The hand-operated spring drive of a load break switch sits between two steel plates, 87 mm apart. Three of the four columns between them are this part; please design it.

- Front plate: 4.76 mm thick, 9 mm hole, reached with a spanner from the front.
- Rear plate: 3.42 mm thick, 9 mm hole on the same axis, with 30 mm free behind it.
- The front plate goes on first, and the rear plate must come off without loosening the front joint.
- A crank sweeps past 11 mm from the column's axis.

The lever puts 80 N m and 200 N into the frame, at a shaft 159 mm from the centre of the four columns. About that centre this makes up to 80 + 200 x 0.159 = 112 N m. The worst column stands 212 mm from the centre, and the four squared distances add up to 0.093 m². It takes 112 x 0.212 / 0.093 + 200 / 4 = 305 N sideways.

Indoors, -25 to 40 °C. We need 4,500 a year.

The two plates must stay 87 mm apart and come off separately, so each end gets its own M8 joint. The pillar is turned from free-cutting steel bar and zinc plated.

The front end is tapped 15 mm deep. A 16 mm bolt through washer and plate uses 9.6 mm of that. The rear end is a 15 mm threaded tail, enough for plate, washer and a full nut. Its 2.5 mm relief lies inside the plate, so the shoulder seats flat and the nut meets only full thread.

The body is 15.875 mm in diameter. That leaves a seating ring at least 2.9 mm wide round the 9 mm holes and 3 mm to the passing crank. With both ends clamped, 305 N x 43.5 mm = 13.3 N m, or about 36 MPa at the tapped end.

The weakest section is the tail's 6 mm relief. Bent alone by 13.3 N m it would see over 600 MPa, so the nut must keep the shoulder pressed to the plate. For a seating ring of 9 to 15.875 mm that takes 13.3 N m / 2.6 mm = 5.1 kN. Tighten the nut to 10 N m: this gives about 6 kN and, with the twist, some 300 MPa in the relief, where cold-drawn bar yields near 375 MPa. The 25 N m usual for an M8 bolt of class 8.8 would overload the tail.

A round bar gives a spanner no hold, so a 5 mm cross hole takes a tommy bar during tightening. It lies 57 mm from the shoulder, clear of the tapped hole.

CAD program (FreeCAD, mm):

```python
"""Pillar, tail down: z = 0 is the tail's tip, the shoulder lies at z = 15 and the front end at z = 102."""

import FreeCAD as App
import Part
from FreeCAD import Vector

PITCH = 1.25
TAPPED = (15, 20)  # depth of thread and of drill
PILLAR_L = 87
TOMMY_HOLE = (72, 5)
RELIEF = (6, 2.5)
TAIL_L = 15
M8_TAIL = (8, TAIL_L - RELIEF[1], 0.9)
HOLLOW_PILLAR = (15.875, PILLAR_L, 0.5)

UP = Vector(0, 0, 1)
DOWN = Vector(0, 0, -1)


def turned():
    """The tail, its relief groove and the pillar; the two ends are chamfered."""
    d, length, edge = M8_TAIL
    tail_end = Part.makeCone(d / 2 - edge, d / 2, edge)
    tail = Part.makeCylinder(d / 2, length - edge, Vector(0, 0, edge), UP)

    relief = Part.makeCylinder(RELIEF[0] / 2, RELIEF[1], Vector(0, 0, length), UP)

    d, length, edge = HOLLOW_PILLAR
    body = Part.makeCylinder(d / 2, length - edge, Vector(0, 0, TAIL_L), UP)
    body_end = Part.makeCone(d / 2, d / 2 - edge, edge, Vector(0, 0, TAIL_L + length - edge), UP)

    return tail_end.multiFuse([tail, relief, body, body_end])


def tapped(shape, z, d):
    """A tapped hole along the axis, down from the end that lies at z."""
    thread_depth, drill_depth = TAPPED
    tap_drill = round(d - PITCH + 0.01, 1)
    top = Vector(0, 0, z)
    shape = shape.cut(Part.makeCylinder(tap_drill / 2, drill_depth, top, DOWN))
    shape = shape.cut(Part.makeCone(tap_drill / 2, 0, 0.3 * tap_drill, Vector(0, 0, z - drill_depth), DOWN))
    return shape.cut(Part.makeCylinder(d / 2, thread_depth, top, DOWN))


def cross_hole(shape, z, d):
    return shape.cut(Part.makeCylinder(d / 2, 60, Vector(-30, 0, z), Vector(1, 0, 0)))


pillar = tapped(turned(), TAIL_L + PILLAR_L, 8)
pillar = cross_hole(pillar, *TOMMY_HOLE)  # for a bar that holds it while it is tightened

result = pillar
Part.show(result)
```
